Both dive planes of a model submarine sit on one shaft and must turn together. All distances run outward from the middle of the boat.

- Bearing: one fixed bronze bush, 4 mm bore, from 16 mm on one side to 16 mm on the other.
- Each plane has a 4 mm socket that grips from 16.3 to 31 mm, and a cross hole for a 1.5 mm spring pin at 24 mm.
- Motion: ±25°, all the time the boat is under way.
- Water load: 2 N on each plane, at 45 mm.
- Worst load: if the planes jam, the steering rod pulls on one of them with 75 N, at 57 mm.
- It runs in fresh water with some grit, and nobody will oil it.
- One a year.

The jam decides the material. Where the shaft leaves the bush, 75 N × (57 − 16) mm is 3,075 N·mm, and on a 3.96 mm shaft that is about 500 MPa. Soft stainless would bend. Hardened 420 stainless yields at well over twice that, resists rust in fresh water and wears slowly on bronze with grit about.

The bar is faced, cross-drilled while soft, then hardened and ground to 3.96 mm, which gives 0.04 mm of running clearance in the bush. At 60 mm long it ends 1 mm short of each socket's floor, so the planes and not the shaft set the end play.

Two 1.5 mm holes, 24 mm from the middle, take the pins. Small chamfers lead the ends into bush and sockets.

CAD program (CadQuery, mm):

```python
"""Plane shaft."""

import cadquery as cq

RUN = 0.04  # running clearance, off the shaft
EDGE = 0.3  # lead-in chamfer
PLANE_SHAFT_D = 4
PLANE_SHAFT_HALF = 30
PLANE_PIN_Y = 24
PLANE_PIN_D = 1.5


PLANE_SHAFT = PLANE_SHAFT_D, -PLANE_SHAFT_HALF, PLANE_SHAFT_HALF, PLANE_PIN_D, (-PLANE_PIN_Y, PLANE_PIN_Y)


def pinned_shaft(d, low, high, pin, pins):
    r = (d - RUN) / 2
    shaft = (
        cq.Workplane("XY", origin=(0, 0, low))
        .circle(r)
        .extrude(high - low)
        .faces("<Z or >Z")
        .edges()
        .chamfer(EDGE)
    )
    holes = (
        cq.Workplane("XZ")
        .pushPoints([(0, z) for z in pins])
        .circle(pin / 2)
        .extrude(d, both=True)
    )
    return shaft.cut(holes)


result = pinned_shaft(*PLANE_SHAFT)
```
